The rear wheel's gearmotor needs a mount that can be moved to tension its belt. Datum: the gearmotor's axis, on the bike's centreline; x left, y rearward, z up, in mm.

The motor lies along x from -13 to 11, 12 wide and 10 high with flats above and below; its square-cornered gearbox is the last 9. A clamp holds it from below with two 2.2 mm screws at x 3, y ±8.7. An encoder board at x -13 rises to z 14, and its lead leaves upward. The belt runs from x 11.5 to 14.5, 6.7 from the axis.

Side plates stand at x ±15. Each has pegs, 3 across and 1.6 long, at y/z -1.5/20.5 and 9.5/20.5, and a slotted hole for a 2.9 mm screw at 9.5/11.5. Travel is 2 along y. A jack screw pushes forward at x 10.8, y 13.5, z 12.

The deck lies at z 25, with a rib at y -14 to -7, down to z 18.5.

The belt pulls up to 20 N, rearward and 41° down. Yearly need: 200.

The belt pulls rearward and down, so the mount must slide without turning. Both pegs on each side run in slots with 2 mm of travel; the jack screw pushes on the flat rear face, and the side screws then clamp the mount.

It is printed in PLA on its top face, so the motor's cradle opens upward in the printer.

- The cradle takes 2 mm of the motor's height, and the clamp presses the flats into it. Where the round can meets the square-cornered gearbox, a step stops the gearbox from moving inward.
- The left end is cut away to z 8.3 for the belt, and the right end is open for the encoder and its lead.
- The top is cut back to y -5.5. That leaves 1.5 mm to the deck's rib, and still 0.5 mm at full forward travel.
- The clamp's screws have pilot holes 6.6 mm deep.

The model, in build123d:

```python
"""Drive mount. Cradle of the gearmotor. It slides on two pegs a side, which keep it from turning."""

from math import atan2, degrees, pi
from build123d import *

TYRE_D = 65
WHEELBASE = 160
AXLE_Z = TYRE_D / 2
PILOT, SMALL_PILOT = 2.3, 1.75  # for 2.9 and 2.2 mm thread-forming screws
BOSS = 7  # width of a bar that takes a frame screw
LEAD_IN = 0.4  # chamfer on printed pegs and at the mouths of printed holes
PRINT_PLAY = 0.2  # round what drops into a printed pocket
HALF_IN = 15
FRAME_TOP = 92
TOP_ROW_Z, TOP_ROW_Y, TOP_ROW_PITCH = 89, 88, 22
DECK_SCREWS = [(TOP_ROW_Y + k * TOP_ROW_PITCH, TOP_ROW_Z) for k in (-1, 1)]
DRIVE_MOUNT_SCREW = (130, 78.5)
TENSION_TRAVEL = 2  # the drive mount slides this far to tension the belt
LOCATOR_D, LOCATOR_L, LOCATOR_PLAY, LOCATOR_SLOT = 3, 1.6, 0.2, 0.6
LOCATOR_HOLE_D, LOCATOR_HOLE_L = LOCATOR_D + LOCATOR_PLAY, LOCATOR_L + LOCATOR_PLAY
DRIVE_MOUNT_PEGS = [(119, 87.5), (130, 87.5)]
DRIVE_MOUNT_REAR = DRIVE_MOUNT_SCREW[0] + 4
BELT_PITCH = 2
BELT_L = 188
PITCH_LINE = 0.254
MOTOR_TEETH, WHEEL_TEETH = 20, 60
DRIVE_Y = 120.5
N20_W = 12
N20_H = 10
N20_GEARBOX_L = 9
N20_L = 24
N20_FACE_X = 11
ENCODER_TOP = 14
CLAMP_X = 3
CLAMP_L = 23
CLAMP_PITCH = 17.4
CRADLE = 2
PITCH = 2.54
ENCODER_LEAD_X = N20_FACE_X - N20_L + 1.8
SIDES = (-1, 1)


def tip_radius(teeth):
    return teeth * BELT_PITCH / (2 * pi) - PITCH_LINE


def belt_centres():
    """Centre distance at which the belt fits both pulleys."""
    straight = BELT_L - (WHEEL_TEETH + MOTOR_TEETH) * BELT_PITCH / 2
    step = 2 * (tip_radius(WHEEL_TEETH) - tip_radius(MOTOR_TEETH))
    return (straight + (straight ** 2 - 2 * step ** 2) ** 0.5) / 4


def row(centre, count, along, pitch=PITCH):
    """Places of a row of holes, along "x" or "y"."""
    steps = [(k - (count - 1) / 2) * pitch for k in range(count)]
    return [(centre[0] + s, centre[1]) if along == "x" else (centre[0], centre[1] + s) for s in steps]


DRIVE_Z = AXLE_Z + (belt_centres() ** 2 - (WHEELBASE - DRIVE_Y) ** 2) ** 0.5
DRIVE_AT = (0, DRIVE_Y, DRIVE_Z)


def elevation(origin, x=0):
    """A sketch plane at x, dimensioned in the frame's (y, z), for a piece that has its origin there."""
    return Plane((x - origin[0], -origin[1], -origin[2]), x_dir=(0, 1, 0), z_dir=(1, 0, 0))


def plan(origin, z):
    """A sketch plane at z, dimensioned in the frame's (x, y)."""
    return Plane((-origin[0], -origin[1], z - origin[2]))


def outward(side, x, y, z):
    """On the left (1) or the right (-1), x from the middle, with z pointing out."""
    return Location((side * x, y, z), (0, side * 90, 0))


def on_ends(origin, places):
    """Both ends of a cross piece that has its origin there, at places in the frame's (y, z)."""
    return [Pos(*[-v for v in origin]) * outward(side, HALF_IN, *at) for side in SIDES for at in places]


def peg_holes(origin, pegs, side, travel=0):
    """A round hole and a slot in line with it, on one end of a cross piece; with travel, two slots."""
    turn = degrees(atan2(pegs[1][1] - pegs[0][1], pegs[1][0] - pegs[0][0]))
    with BuildSketch(elevation(origin, side * HALF_IN), mode=Mode.PRIVATE) as holes:
        with Locations(*(pegs if travel else pegs[1:])):
            SlotCenterToCenter(travel or LOCATOR_SLOT, LOCATOR_HOLE_D, turn)
        with Locations(pegs[0]):
            Circle(LOCATOR_HOLE_D / 2)
    return holes.sketch


def span(u0, u1, v0, v1):
    """Corners of a rectangle."""
    return [(u0, v0), (u1, v0), (u1, v1), (u0, v1)]


seat, front, rear = DRIVE_Z + N20_H / 2 - CRADLE, DRIVE_Y - CLAMP_L / 2, DRIVE_MOUNT_REAR
neck = DECK_SCREWS[1][0] + BOSS / 2 + TENSION_TRAVEL / 2 + 0.5
lead_x, lead_y, belt_x = ENCODER_LEAD_X + 3.5, DRIVE_Y + N20_W / 2 + 0.5, N20_FACE_X - 0.5
with BuildPart() as mount:
    with BuildSketch(elevation(DRIVE_AT)):
        Polygon((front, seat), (rear, seat), (rear, FRAME_TOP), (neck, FRAME_TOP), (neck, 84), (front, 78), align=None)
        with Locations(DRIVE_MOUNT_SCREW):
            Circle(PILOT / 2, mode=Mode.SUBTRACT)
    extrude(amount=HALF_IN, both=True)
    with BuildSketch(Plane.YZ):  # seat of the motor's can
        Circle(N20_W / 2 + PRINT_PLAY)
        Rectangle(2 * N20_W, N20_H, mode=Mode.INTERSECT)
    extrude(amount=HALF_IN, both=True, mode=Mode.SUBTRACT)
    with BuildSketch(Plane.YZ.offset(N20_FACE_X - N20_GEARBOX_L)):  # seat of the gearbox, whose corners stop on the step
        Rectangle(N20_W + 2 * PRINT_PLAY, N20_H)
    extrude(amount=HALF_IN, mode=Mode.SUBTRACT)
    with BuildSketch(elevation(DRIVE_AT, lead_x)):  # lightening window, gabled to print without support
        with Locations((DRIVE_Y + 1, FRAME_TOP - 3)):
            Polygon((-4, 0), (-4, -9), (-1, -13), (1, -13), (4, -9), (4, 0), align=None)
    extrude(amount=belt_x - lead_x, mode=Mode.SUBTRACT)
    with BuildSketch(plan(DRIVE_AT, seat)):  # way for the encoder
        Polygon(*span(-HALF_IN, lead_x, front, lead_y), align=None)
    extrude(amount=DRIVE_Z + ENCODER_TOP + 2 - seat, mode=Mode.SUBTRACT)
    with BuildSketch(plan(DRIVE_AT, seat)):  # way for its lead
        Polygon(*span(LOCATOR_HOLE_L - HALF_IN, lead_x, front, lead_y), align=None)
    extrude(amount=FRAME_TOP - seat, mode=Mode.SUBTRACT)
    with BuildSketch(plan(DRIVE_AT, seat)):  # way for the belt
        Polygon(*span(belt_x, HALF_IN, front, rear), align=None)
    extrude(amount=5.3, mode=Mode.SUBTRACT)
    with BuildSketch(plan(DRIVE_AT, seat)):
        with Locations(*row((CLAMP_X, DRIVE_Y), 2, "y", CLAMP_PITCH)):
            Circle(SMALL_PILOT / 2)
    extrude(amount=6.6, mode=Mode.SUBTRACT)
    with Locations(*on_ends(DRIVE_AT, [DRIVE_MOUNT_SCREW])):
        CounterSinkHole(PILOT / 2, PILOT / 2 + LEAD_IN, 1, 90)
    for side in SIDES:
        extrude(peg_holes(DRIVE_AT, DRIVE_MOUNT_PEGS, side, TENSION_TRAVEL), LOCATOR_HOLE_L, dir=(-side, 0, 0), mode=Mode.SUBTRACT)

result = mount.part
```
